This sheet closes and braces one side of a combat robot's tube frame, behind the outer armour; a robot has two, left and right, and one robot is built a year. From the point midway between the axles, at axle height, the frame side runs from 371.5 ahead to 395.5 behind and 89.5 up and down, in 25.4 square 6061 tube; bosses of 11.9 diameter stand out at 96 and 288 ahead and behind, 76.8 up and down, and at each axle, 255 ahead and behind, a 72 square gearmotor nose with 8 mm corners comes through, amid four M8 bolts on a 100 square that clamp a motor plate over the sheet. An opponent may load one end of the frame with 1,000 N.

A thin sheet joined all round stiffens the frame in shear, so I weld 3 mm 6061 to the tubes. It is 761 × 173, which leaves 3 mm of tube bare along every edge for the bead.

The laser cuts everything in one pass. Windows of 74 square clear the motor noses by 1. The boss holes are 13, giving 0.55 all round for the scatter of a welded frame, and the M8 bolts get 9.

The weakest upright section is at 288, where a window's end lines up with two boss holes. About 75 mm of metal is left there, or 225 mm², so 1,000 N gives 4.4 MPa.

Every cut goes straight through, so one drawing serves both sides: the right-hand sheet is the left one turned over.

The model, in FreeCAD:

```python
"""Inner side."""

import FreeCAD as App
import Part
from FreeCAD import Vector

SIDES = (1, -1)
AXLE_Y = 255
FRAME_Y = 12  # the body's middle lies so far behind the middle of the wheelbase
TUBE = 25.4
FRAME_L, FRAME_H = 767, 179
POST_PITCH = 100
RAIL_RISE = (FRAME_H - TUBE) / 2
CLEAR = {3: 3.4, 4: 4.5, 5: 5.5, 6: 6.6, 8: 9}  # clearance holes, ISO 273
INNER = 3
WELD_LAND = 3
CORNER_R = 2
LUG_BOLT_Y = 96
SIDE_BOLT_Y = 288
BOSS_CLEAR = 13
PLATE_GAP = 1
NOSE = 72
NOSE_R = 8


def grid(wide, high, about=(0, 0)):
    return [(about[0] + i * wide / 2, about[1] + j * high / 2) for i in SIDES for j in SIDES]


def pair(wide, about=(0, 0)):
    return [(about[0] + i * wide / 2, about[1]) for i in SIDES]


def holes(d, points):
    return [(x, y, d) for x, y in points]


SIDE_BOLTS, SIDE_LUG_BOLTS = grid(2 * SIDE_BOLT_Y, 2 * RAIL_RISE) + pair(2 * LUG_BOLT_Y, (0, -RAIL_RISE)), pair(2 * LUG_BOLT_Y, (0, RAIL_RISE))
PLATE_BOLTS = grid(POST_PITCH, POST_PITCH)
SIDE_BOSSES = SIDE_BOLTS + SIDE_LUG_BOLTS
INNER_L, INNER_H = (size - 2 * WELD_LAND for size in (FRAME_L, FRAME_H))


def rounded_box(x, y, wide, high, radius, thick):
    """A box on z = 0 about (x, y), with its upright edges rounded."""
    box = Part.makeBox(wide, high, thick, Vector(x - wide / 2, y - high / 2, 0))
    upright = [e for e in box.Edges if e.BoundBox.ZLength > thick / 2]
    return box.makeFillet(radius, upright)


def flat(wide, high, thick, drillings=(), windows=(), middle=(0, 0), corner=CORNER_R):
    """A plate on z = 0, with round holes (x, y, d) and windows (x, y, wide, high, radius)."""
    plate = rounded_box(*middle, wide, high, corner, thick)
    cutters = [rounded_box(*window, thick) for window in windows]
    cutters += [Part.makeCylinder(d / 2, thick, Vector(x, y, 0)) for x, y, d in drillings]
    return plate.cut(cutters)


bolts = [(s * AXLE_Y + x, y) for s in SIDES for x, y in PLATE_BOLTS]
noses = [(s * AXLE_Y, 0, NOSE + 2 * PLATE_GAP, NOSE + 2 * PLATE_GAP, NOSE_R) for s in SIDES]

result = flat(INNER_L, INNER_H, INNER, holes(BOSS_CLEAR, SIDE_BOSSES) + holes(CLEAR[8], bolts), noses, (FRAME_Y, 0))
Part.show(result)
```
